A 100 kg drone that lands vertically rests its tail on the lower end of a hollow, thin-skinned fin, and this part takes the wear and the blows there. Measured aft from the aircraft's nose and up from the ground, the fin ends 6 mm up, where its leading edge is at 2,574 mm and it is 26 mm thick; at 99 mm up the edge is at 2,496 mm and the thickness 34 mm. The fixed fin stops at about 2,727 mm at its foot, and behind it a rudder, whose underside starts about 14 mm up and rises to about 27 mm at the trailing edge, reaches to about 2,770 mm and must never touch the ground. A 5 mm drain in the fin's nose, 16 mm up, has to stay open. The shoe carries 390 N standing and about 1,900 N in the hardest landing, on grass and hard ground, in rain; 60 are needed a year.

The shoe has to fit a tapering, raked aerofoil closely, so I print it in PA12 and paint it. At 60 a year a mould for this shape isn't worth making.

It is a sock with walls of about 1.5 to 2.7 mm and a 0.1 mm glue gap, bonded over the fin's end. The sole is about 6 mm thick, since that is where it wears. Over some 3,800 mm² of sole, 1,900 N is about 0.5 MPa. The walls climb the fin from about 68 mm at the nose to about 147 mm at the rear, which spreads sideways knocks into the thin skin.

The walls stop just ahead of the rudder's gap. Only a 5 mm thick heel runs on beneath the rudder, narrowing from 14 to 8 mm and ending at 2,805 mm, some 35 mm behind the trailing edge. If the tail rocks back, the heel touches first, but it can't carry the tail. It stands out 75 mm behind the sole and is about 12 by 5 mm at its root, so 30 N at its tip gives 30 × 75 / (12 × 5² / 6) = 45 MPa, about all that PA12 bears, and bends the tip up some 20 mm. On level ground the sole's rear edge lands before that, up to about 15° nose-up, and takes the load. A stone under the heel alone snaps it under the tail's 390 N, and one over about 9 mm high can then press it against the rudder. So the landing place must be cleared of such stones, and a shoe with a cracked heel replaced. A 5 mm hole continues the fin's drain.

CAD program (CadQuery, mm):

```python
"""Tail shoe."""

from math import sqrt
import cadquery as cq

EDGE = 1.2  # half the thickness of a trailing edge
BOND = 0.1  # glue line
LOWER_FIN = [(6, 2574, 2775, 13), (99, 2496, 2751, 17), (186, 2397, 2727, 21.5), (273, 2264, 2705, 27), (343, 2150, 2688, 31), (425, 2000, 2672, 35)]
HEEL_SPAN, HEEL_WIDTHS, HEEL_T = (2700, 2805), (14, 8), 5  # the tail shoe's sole runs on under the rudder
DRAIN_D = 5
KEEL_DRAIN_Z = 16
RUDDER_STATIONS, RUDDER_CHORDS = (16, 362), (36, 60)


def along(rows, s):
    """The row at station s, on fair curves that pass through the given rows and never overshoot them."""
    keys = [r[0] for r in rows]
    k = max([0] + [i for i, key in enumerate(keys[:-1]) if key <= s])
    step = keys[k + 1] - keys[k]
    t, out = (s - keys[k]) / step, []
    for c in range(1, len(rows[0])):
        rate = lambda i: (rows[i + 1][c] - rows[i][c]) / (keys[i + 1] - keys[i])

        def slope(i):
            if i in (0, len(rows) - 1):
                return rate(min(i, len(rows) - 2))
            p, q, a, b = rate(i - 1), rate(i), keys[i] - keys[i - 1], keys[i + 1] - keys[i]
            return 3 * (a + b) / ((a + 2 * b) / p + (2 * a + b) / q) if p * q > 0 else 0

        out.append((1 + 2 * t) * (1 - t) ** 2 * rows[k][c] + t * (1 - t) ** 2 * step * slope(k)
                   + t * t * (3 - 2 * t) * rows[k + 1][c] + t * t * (t - 1) * step * slope(k + 1))
    return out


def steps(a, b, count):
    return [a + (b - a) * k / count for k in range(count + 1)]


def curve(points):
    return cq.Edge.makeSpline(points, parameters=list(range(len(points))))


def thickness(t):
    """The NACA four-digit thickness curve at t squared of the chord; 1 at its crest, 0 at both ends."""
    return 10 * (0.2969 * t - 0.126 * t ** 2 - 0.3516 * t ** 4 + 0.2843 * t ** 6 - 0.1036 * t ** 8)


def skin(rows, s, t):
    """The y of a point of the skin, and how far it stands off the chord."""
    lead, trail, half = along(rows, s)
    return lead + (trail - lead) * t * t, (half - 0.3 * EDGE) * thickness(t) + EDGE * t * t


def whole(rows, stations):
    """A fin lofted through its aerofoil sections."""
    def section(s):
        line = [skin(rows, s, t) for t in steps(0, 1, 12)]
        upper = [cq.Vector(h, y, s) for y, h in line]
        lower = [cq.Vector(-h, y, s) for y, h in line][::-1]
        return cq.Wire.assembleEdges([curve(upper), cq.Edge.makeLine(upper[-1], lower[0]), curve(lower)])
    return cq.Workplane(obj=cq.Solid.makeLoft([section(s) for s in stations]))


def grown(by):
    return [(z, lead - 1.4 * by, trail + 4 * by, half + by) for z, lead, trail, half in LOWER_FIN]


def rudder_front():
    """The plane just ahead of the rudder's nose, parallel to its hinge; its normal points aft."""
    ends, noses = [], []
    for s, chord in zip(RUDDER_STATIONS, RUDDER_CHORDS):
        lead, trail, _ = along(LOWER_FIN, s)
        y = trail - chord
        ends.append(cq.Vector(0, y, s))
        noses.append(round(skin(LOWER_FIN, s, sqrt((y - lead) / (trail - lead)))[1], 1))
    axis = (ends[1] - ends[0]).normalized()
    aft = cq.Vector(0, axis.z, -axis.y)
    front = -max(noses) - 1
    return cq.Plane(origin=ends[0] + aft * (front - 1), xDir=(1, 0, 0), normal=aft)


shoe = whole(grown(2), steps(0, 160, 5)).cut(whole(grown(BOND), steps(LOWER_FIN[0][0] - BOND, 165, 5)))

above = (
    cq.Workplane("YZ")
    .moveTo(2490, 30)
    .threePointArc((2600, 124), (2740, 146))
    .lineTo(2800, 146)
    .lineTo(2800, 200)
    .lineTo(2400, 200)
    .lineTo(2400, 30)
    .close()
    .extrude(40, both=True)
)
keel_drain = cq.Workplane("XZ", origin=(0, 2550, KEEL_DRAIN_Z)).circle(DRAIN_D / 2).extrude(-50)
rudder_room = cq.Workplane(rudder_front()).rect(200, 1000).extrude(300)
shoe = shoe.cut(above).cut(keel_drain).cut(rudder_room)

heel = (
    cq.Workplane("XY")
    .polyline([(way * HEEL_WIDTHS[k] / 2, HEEL_SPAN[k]) for way, k in ((-1, 0), (1, 0), (1, 1), (-1, 1))])
    .close()
    .extrude(HEEL_T)
)

result = shoe.union(heel)
```
